A cube gripper hangs to one side of a robot's last axis. Design the piece that joins it to the tool side.

Datum: the last axis, with X toward the gripper.
- Tool side: a 70 mm round spacer with a pilot of 31.5 × 4 mm, four M6 screws on a 50 mm circle at 45° to X, and a 6 mm dowel at X −25.
- Gripper side: a flat back, 66 mm along X by 128 mm across, centred at X 90. It has M6 threads at X 67 and 113, Y ±45. These screws enter from the tool side.
- A conduit clamp with an M6 stud, 9 mm long, must sit on the edge near X 12, Y −49, clear of both faces.
- In a stop on the brakes, gripper and cube bend the piece about Y with 60 N m.
- It counts toward the payload, so keep it light. Wet concrete dust. 400 pieces a year.

Both neighbours have flat faces in parallel planes, so the hanger is a plate. I mill it from 12 mm 6061-T6, a third of steel's weight. The outline is the taut line round a 41 mm radius at the tool end and smaller corners at the gripper end.

Bending is worst between the two joints. At X 40 the plate is about 120 mm wide, less two 14 mm holes. The stress is 60,000 / (93 × 12² / 6) = 27 MPa, a tenth of the alloy's yield.

The bore of 31.5 H7 and the reamed 6 mm hole place the hanger on the axis and at its angle. Eight 6.6 mm holes take the screws.

The conduit clamp's M6 thread goes 11 mm into the sloping edge, at mid-thickness, where 12 mm of plate leaves 3 mm on either side.

CAD program (CadQuery, mm):

```python
"""Gripper hanger."""

import math
import cadquery as cq

PITCH = 1  # M6 coarse
CLEARANCE = 6.6
LEAD_IN = 0.5
CLAMP_STUD = 6

# ISO 9409-1-50-4-M6
FLANGE_PILOT = 31.5
FLANGE_PCD = 50
FLANGE_DOWEL = 6

HANGER_T = 12
HANGER_OUTLINE = [(0, 0, 41), (62, -52, 16), (110, -56, 12), (110, 56, 12), (62, 52, 16)]
HANGER_SCREWS = (46, 90)
HANGER_EYES = [(40, 27), (40, -27)]
HANGER_EYE = 14
GRIPPER_DROP = 90


def polar(r, angle):
    return r * math.cos(math.radians(angle)), r * math.sin(math.radians(angle))


def flank(a, b):
    """The direction of the outward normal of the tangent from disc a to disc b, each (x, y, r)."""
    return math.degrees(math.atan2(b[1] - a[1], b[0] - a[0]) - math.acos((a[2] - b[2]) / math.dist(a[:2], b[:2])))


def outline(discs):
    """The taut line round discs (x, y, r), which are listed anticlockwise."""
    line = cq.Workplane("XY")
    for i, disc in enumerate(discs):
        start, end = flank(discs[i - 1], disc), flank(disc, discs[(i + 1) % len(discs)])
        first, middle, last = [
            (disc[0] + dx, disc[1] + dy)
            for dx, dy in (polar(disc[2], angle) for angle in (start, start + (end - start) % 360 / 2, end))
        ]
        line = line.moveTo(*first) if i == 0 else line.lineTo(*first)
        line = line.threePointArc(middle, last)
    return line.close()


def tap(plane, at, d, depth):
    """A metric coarse thread along the plane's X; its core hole runs two pitches deeper."""
    core, deep = d - PITCH, depth + 2 * PITCH
    tip = core / 2 * math.tan(math.radians(31))  # 118 degrees in a jig
    return (
        cq.Workplane(plane)
        .center(*at)
        .polyline([
            (-deep - tip, 0),
            (-deep, core / 2),
            (-depth, core / 2),
            (-depth, d / 2),
            (0.5, d / 2),
            (0.5, 0),
        ])
        .close()
        .revolve(360, (0, 0, 0), (1, 0, 0))
    )


hanger = outline(HANGER_OUTLINE).extrude(HANGER_T)

# The pilot bore has a lead-in
hanger = (
    hanger.faces(">Z").workplane(origin=(0, 0, HANGER_T))
    .hole(FLANGE_PILOT)
    .edges(cq.selectors.NearestToPointSelector((0, 0, HANGER_T)))
    .chamfer(LEAD_IN)
)

# Tool flange screws and dowel
hanger = (
    hanger.faces(">Z").workplane(origin=(0, 0, HANGER_T))
    .polarArray(FLANGE_PCD / 2, 45, 360, 4)
    .hole(CLEARANCE)
)
hanger = (
    hanger.faces(">Z").workplane(origin=(0, 0, HANGER_T))
    .pushPoints([(-FLANGE_PCD / 2, 0)])
    .hole(FLANGE_DOWEL)
)

# Gripper screws and eyes
hanger = (
    hanger.faces(">Z").workplane(origin=(GRIPPER_DROP, 0, HANGER_T))
    .rarray(*HANGER_SCREWS, 2, 2)
    .hole(CLEARANCE)
)
hanger = (
    hanger.faces(">Z").workplane(origin=(0, 0, HANGER_T))
    .pushPoints(HANGER_EYES)
    .hole(HANGER_EYE)
)

# Clamp stud in the slanting edge
edge = cq.Plane(
    origin=(0, 0, HANGER_T / 2),
    xDir=(*polar(1, flank(*HANGER_OUTLINE[:2])), 0),
    normal=(0, 0, 1),
)
hanger = hanger.cut(tap(edge, (HANGER_OUTLINE[0][2], 30), CLAMP_STUD, 11))

result = hanger
```
